Design the wheel that turns the input of a robot's swivel reducer. It bolts to the input's flat end, which has a 110 mm pilot standing 5 mm high and six M8 threads on a 130 mm circle. From that face there are 29 mm up to the roof of the gear chamber. A pinion of module 3 with 22 teeth, 26 mm wide, runs beside it at a centre distance of 177 mm. The wheel passes 220 N m at peak, turns at up to 593 rpm in both directions and runs in grease. The shop has no gear grinder. Volume is 300 a year.

Module and centre distance fix 96 teeth: 3 × (22 + 96) / 2 = 177. At peak the tooth force is 220 / 0.144 = 1530 N, which 24 mm of face carries at roughly 50 MPa of root bending. The reversing duty is hard on the small pinion and on this wheel's flanks, so I choose 16MnCr5, hobbed and case-hardened, with only the bore ground afterwards. The teeth are cut 0.1 mm thin, so that they still run free if hardening moves them a little.

Half the thickness is a web 12 mm thick, with the 110 bore and six clearance holes. Above it a 250 mm recess takes the screw heads below the gear's face and removes weight, leaving a 15 mm rim under the teeth. Six M8 screws grip by friction with several times the peak torque.

The model, in CadQuery:

```python
"""Swivel wheel."""

import math
import cadquery as cq

LEAD_IN = 0.5
BACKLASH = 0.1  # off each tooth's thickness; the shop has no gear grinder, so the flanks stay as they are hardened
CLEAR = {3: 3.4, 4: 4.5, 5: 5.5, 6: 6.6, 8: 9, 10: 11, 12: 13.5, 16: 17.5, 20: 24}


def polar(radius, angle):
    return radius * math.cos(math.radians(angle)), radius * math.sin(math.radians(angle))


def tooth_angle(module, teeth, r):
    """Half the angle that a 20 degree involute tooth fills at radius r."""
    involute, pressure = lambda a: math.tan(a) - a, math.radians(20)
    return (math.pi / 2 - BACKLASH / module) / teeth + involute(pressure) - involute(math.acos(min(module * teeth / 2 * math.cos(pressure) / r, 1)))


def tooth_flank(module, teeth):
    """(radius, half angle) at the root, at the foot of the involute, half way up it and at the tip."""
    pitch = module * teeth / 2
    root, tip = pitch - 1.25 * module, pitch + module
    foot = max(pitch * math.cos(math.radians(20)), root + 0.25 * module)
    return [(r, tooth_angle(module, teeth, max(r, foot))) for r in (root, foot, 0.55 * foot + 0.45 * tip, tip)]


def tooth_gaps(module, teeth, face):
    """The ring round a spur gear's teeth; one tooth stands on +x."""
    marks = tooth_flank(module, teeth)
    tip = marks[3][0]
    ring = cq.Workplane("XY").circle(tip + 1)
    for k in range(teeth):
        up, down = ([polar(r, 360 * k / teeth + way * math.degrees(a)) for r, a in marks] for way in (-1, 1))
        ring = ring.lineTo(*up[0]) if k else ring.moveTo(*up[0])
        ring = (
            ring.lineTo(*up[1])
            .threePointArc(up[2], up[3])
            .threePointArc(polar(tip + 0.2, 360 * k / teeth), down[3])
            .threePointArc(down[2], down[1])
            .lineTo(*down[0])
        )
    return ring.close().extrude(face)


SWIVEL_INPUT_BOLTS = (130, 6)
module, teeth, face = 3, 96, 24
bore, recess, web = 110, 250, 12  # diameters of the stepped bore, and the height of its step

tip = module * (teeth + 2) / 2
blank = (
    cq.Workplane("XZ")
    .polyline([
        (tip - LEAD_IN, 0),
        (tip, LEAD_IN),
        (tip, face - LEAD_IN),
        (tip - LEAD_IN, face),
        (recess / 2 + LEAD_IN, face),
        (recess / 2, face - LEAD_IN),
        (recess / 2, web),
        (bore / 2 + LEAD_IN, web),
        (bore / 2, web - LEAD_IN),
        (bore / 2, LEAD_IN),
        (bore / 2 + LEAD_IN, 0),
    ])
    .close()
    .revolve(360, (0, 0, 0), (0, 1, 0))
)

circle, count = SWIVEL_INPUT_BOLTS
holes = cq.Workplane("XY").polarArray(circle / 2, 0, 360, count).circle(CLEAR[8] / 2).extrude(web + 0.5)

result = blank.cut(tooth_gaps(module, teeth, face)).cut(holes)
```
